This is the front cross-member of a robot's suction tool, 606 mm wide overall, which weighs up to 60 kg with its load. It fills the 60 mm of height between a top deck, 200 mm wide in the middle, and a thin floor sheet as wide as the tool, and four lengthwise aluminium rails, each 40 mm wide, butt against its rear face at 90 and 280 mm either side of the middle. Customers' sensors are screwed to its front face with M5 screws at 184 and 208 mm on both sides of the middle, 10 mm below the top edge; hands touch its open ends, and the need is 300 a year.

The rail needs flat faces above, below and behind for welding, and as little mass as possible, since the tool counts against the payload. Standard box tube has those faces already. I take 40 × 60 × 5 mm in 6061-T6, standing on edge to fill the 60 mm height, and saw it to 606 mm.

Strength doesn't set the section. Even with the full 600 N on the middle, between the outer rails 560 mm apart, the moment is 600 × 0.56 / 4 = 84 N m. The section modulus, less the rounded corners, is 12,800 mm³, so the stress is about 6.6 MPa. That leaves ample room for the softening near the welds.

The 5 mm wall earns its place at the sensor holes: four M5 threads run right through it, about six turns each, with no inserts. They are tapped in a jig before welding. The ends stay open, so their edges are broken by 0.3 mm. The powder coat follows once the frame is welded, with the four threads plugged to keep them clear.

The part in FreeCAD (millimetres):

```python
"""Front rail. The origin is the middle of the tube: its length runs along x, its top is at z = 30, and its front face looks to +y."""

import FreeCAD as App
import Part
from FreeCAD import Vector

Y = Vector(0, 1, 0)
EDGE_BREAK = 0.3  # chamfer on the edges of the open ends, which a hand meets
PITCH = {3: 0.5, 4: 0.7, 5: 0.8, 6: 1, 8: 1.25, 10: 1.5, 12: 1.75, 16: 2, 20: 2.5}
RAIL = (40, 60)
RAIL_WALL = 5
TOOL_HALF = 303


def rounded_bar(length, width, height, radius):
    """A bar along x, centred on the origin, with its long edges rounded."""
    bar = Part.makeBox(length, width, height, Vector(-length / 2, -width / 2, -height / 2))
    return bar.makeFillet(radius, [e for e in bar.Edges if abs(e.tangentAt(e.FirstParameter).x) > 0.99])


def thread(spot, up, d, depth):
    """A tapped hole, drilled two pitches deeper than its thread."""
    r, core, drilled = d / 2, (d - PITCH[d]) / 2, depth + 2 * PITCH[d]
    down = up * -1
    tapped = Part.makeCylinder(r, depth + 1, spot + up, down)
    drill = Part.makeCylinder(core, drilled, spot, down)
    tip = Part.makeCone(core, 0, 0.6 * core, spot + down * drilled, down)
    return tapped.multiFuse([drill, tip])


FRONT_RAIL_THREADS = [thread(Vector(way * x, RAIL[0] / 2, 20), Y, 5, RAIL_WALL + 3) for x in (184, 208) for way in (-1, 1)]
length = 2 * TOOL_HALF

tube = rounded_bar(length, RAIL[0], RAIL[1], RAIL_WALL + 1)
tube = tube.cut(rounded_bar(length, RAIL[0] - 2 * RAIL_WALL, RAIL[1] - 2 * RAIL_WALL, 1))
end_edges = [e for e in tube.Edges if abs(abs(e.CenterOfMass.x) - TOOL_HALF) < 1e-4]
tube = tube.makeChamfer(EDGE_BREAK, end_edges)
tube = tube.cut(FRONT_RAIL_THREADS)

result = tube
Part.show(result)
```
